An X-ray table has a membrane keypad on the slanted front of its fascia, where staff and bed rails brush past, and a frame is wanted that keeps the keys from being pressed by accident. The keypad is 400 x 60 mm with 6 mm corners, its sheet 1.5 mm thick and its keys 3 mm high; it is stuck to a PVC face more than 500 mm long and 77 mm wide, of which the middle 69 mm or so is flat and the edges are rounded, with its centre 37 mm from the upper edge. The frame will be wiped with disinfectant, and 250 are needed a year.

To protect the keys, the frame only has to stand higher than they do. I make it 5 mm thick, so the 3 mm keys lie 2 mm below its face and a flat object passing over does not press them.

The opening is 402 x 62 mm, which leaves 1 mm round the keypad for placing it by hand. Outside it measures 440 x 74 mm. That gives rims of 6 mm along the sides, which run out over the face's rounded edges and are bonded on only 2 to 5 mm of their width, and 19 mm at the ends, where the bond is widest.

It is flat with one thickness, so I rout it from PVC sheet instead of making a mould for 250 pieces. PVC also matches the face it is bonded to. The outer corners have an 8 mm radius and the inner ones 7 mm, which a router cuts directly and a cloth can follow. The cloth does not reach two gaps: the 1 mm round the keypad, and the one under the upper rim, which opens to about 1.3 mm where the face rounds away. Left open, both would hold dirt and disinfectant, so I have them filled with neutral-cure silicone when the frame is bonded on: the first level with the keypad's sheet, the second flush with the rim's outer edge. The silicone cures inward by 2 to 3 mm a day and lies nearly 4 mm deep under the rim, so the first wiping waits two days.

CAD program (CadQuery, mm):

```python
"""Keypad bezel."""

import cadquery as cq

KEYPAD_L = 400
KEYPAD_W = 60


def oblong(ends, sides, radius):
    return (
        cq.Workplane("XY")
        .rect(KEYPAD_L + 2 * ends, KEYPAD_W + 2 * sides)
        .extrude(5)
        .edges("|Z")
        .fillet(radius)
    )


# the keys lie sunk in it; silicone fills the gaps round the keypad and under the upper rim at fitting
result = oblong(20, 7, 8).cut(oblong(1, 1, 7))
```
